- A small toy block turns on this pin, which also ties together the two plastic links at the block's ends.
- Datum: the middle of the pin's length. Both ends are alike.
- Block: a straight 2.35 mm bore, 13.7 mm long, centred on the datum. It swings 90 degrees by hand and must stay free.
- Links: the inner faces must be held 7.0 mm from the datum. Each link has a 1.7 mm hole, 2.2 mm long, then a 2.6 mm pocket out to its outer face at 9.8 mm.
- The moulded holes scatter by about 0.1 mm, and the plastic must not be under steady strain.
- Nothing of the pin may reach the links' outer faces.
- Load: 90 N across the pin, normally shared by both links, at worst on one. The links must not come off.
- Sweaty hands; no lubricant.
- Quantity: 3.2 million a year.

With holes that scatter by 0.1 mm, a press fit is out. The pin is a shoulder rivet, cold headed in two blows from 2.2 mm stainless 304 wire, which stands sweat without plating.

The 2.2 mm barrel runs 14 mm between shoulders. This sets the links' distance and leaves the block 0.3 mm of end play and 0.15 mm in the bore. Tenons of 1.65 mm slip into the links, though the smallest holes may still be snug. Each end has a hollow 1.1 mm wide and 0.6 mm deep, so it rolls over with little force, to 2.4 mm. It finishes 0.3 mm below the link's face, 19 mm overall.

The tenon bends at the shoulder, with the load 1.1 mm out and a modulus of 0.44 mm³. Shared, 45 × 1.1 / 0.44 = 112 MPa. On one link it is about 224 MPa, near the yield of annealed 304. Heading hardens the wire, but that case needs a test.

Two like ends let the pin feed either way round.

The part in CadQuery (millimetres):

```python
"""Pin."""

import cadquery as cq

BLOCK = 19.6
HALF = BLOCK / 2
LINK_T = 2.8
LINK_HOLE = 1.7
POCKET_D = 2.6                         # sinks a pin's end in the link
POCKET_DEPTH = 0.6
PIN_D = 2.2                            # as the wire comes
SHOULDER = HALF - LINK_T               # from the pin's middle; the links sit on the shoulders
TENON_D = LINK_HOLE - 0.05             # slips into the link and leaves its eye unstrained
FLARE_D = POCKET_D - 0.2               # the tenon's hollow end, rolled over in the pocket
FLARE_T, FLARE_R = 0.3, 0.2
CUP_D, CUP_DEPTH = 1.1, 0.6            # the hollow in each end
PIN_END = HALF - POCKET_DEPTH + FLARE_T

# a shoulder rivet with two like ends, drawn as set
pin = (
    cq.Workplane("XY")
    .circle(PIN_D / 2)
    .extrude(SHOULDER)
    .faces(">Z")
    .workplane()
    .circle(TENON_D / 2)
    .extrude(PIN_END - FLARE_T - SHOULDER)
    .faces(">Z")
    .workplane()
    .circle(FLARE_D / 2)
    .extrude(FLARE_T)
    .faces(">Z")
    .workplane()
    .hole(CUP_D, CUP_DEPTH)
    .faces(">Z")
    .edges()
    .fillet(FLARE_R)
    .mirror("XY", union=True)
)

result = pin
```
